A towed feeding robot follows its rail through a vertical pin, and your part is the housing that pin turns and slides in. It is welded into a horizontal arm of 100 × 100 × 4 mm tube. Take the arm's centreline as zero.

The pin is 40 mm. In its middle position its collar, 62 mm across, is 110 mm above zero and its lower washer, 66 mm across, 110 below; it must slide 40 mm each way and then stop. Under the collar is a 4 mm fillet. The pin runs in two bought flanged bushes, 44 mm outside, 20 long, flange 53 × 2, each kept in by a 2 mm circlip for a 55 mm bore and a 55 × 7 wiper. Grease comes in from the arm's end.

Worst load is 2.44 kN sideways, 350 mm above zero in the middle position. Wet barn, 80 a year.

The ends of the boss can serve as the slide's stops: 220 between collar and washer, less 80 of travel, gives 140 mm. That also sets the bushes as far apart as they will go, 98 mm between centres.

With the arm 40 mm low, the load acts 390 mm up. The upper bush then takes 2.44 × (390 + 49) / 98 = 10.9 kN, or 14 MPa on 40 × 20 mm.

It is turned from S355 hollow bar, 70 mm outside. Welding would pull the bush seats out of line, so the 44 mm bore is finished afterwards, and kept clear of zinc. The pockets and their grooves must stay clear of it too: zinc adds about 0.08 mm to each face, and the circlip has only 0.15 mm of room in its groove.

Each end has a pocket 55 mm wide and 13 deep, for flange, circlip and wiper. The wiper ends 2 mm below the face, so the pin's fillet only stretches its lip. An M6 thread at mid-height takes the grease nipple.

The model, in FreeCAD:

```python
"""Kingpin boss."""

import FreeCAD as App
import Part
from FreeCAD import Vector

BOSS_D = 70
BOSS_H = 140
BUSH_D = 44
BUSH_FLANGE_T = 2
POCKET_D = 55
POCKET_DEEP = 13
POCKET_GROOVE_D = 58
POCKET_GROOVE_W = 2.15


def outline(points):
    """A face inside the points (radius, height); a third number chamfers that corner."""
    corners = []
    for k, (r, z, *edge) in enumerate(points):
        here = Vector(r, 0, z)
        if not edge:
            corners.append(here)
            continue
        for j in (k - 1, (k + 1) % len(points)):
            way = Vector(points[j][0], 0, points[j][1]) - here
            way.normalize()
            corners.append(here + way * edge[0])
    return Part.Face(Part.makePolygon(corners + corners[:1]))


def spin(points):
    """Turns the half section (radius, height, chamfer) about z."""
    return outline(points).revolve(Vector(0, 0, 0), Vector(0, 0, 1), 360)


stock = 0

bore, pocket, end = BUSH_D / 2 - stock, POCKET_D / 2, BOSS_H / 2  # H7 for bushes 40 x 44, bored after welding
floor, groove = end - POCKET_DEEP, end - POCKET_DEEP + BUSH_FLANGE_T
upper = [(BOSS_D / 2, end, 1), (pocket, end, 0.8), (pocket, groove + POCKET_GROOVE_W), (POCKET_GROOVE_D / 2, groove + POCKET_GROOVE_W), (POCKET_GROOVE_D / 2, groove), (pocket, groove),
         (pocket, floor), (bore, floor, 1 + stock)]
part = spin(upper + [(r, -z, *edge) for r, z, *edge in upper[::-1]])
part = part.cut(Part.makeCylinder(6 / 2, BOSS_D / 2, Vector(5, 0, 0), Vector(1, 0, 0)))  # grease nipple

result = part
Part.show(result)
```
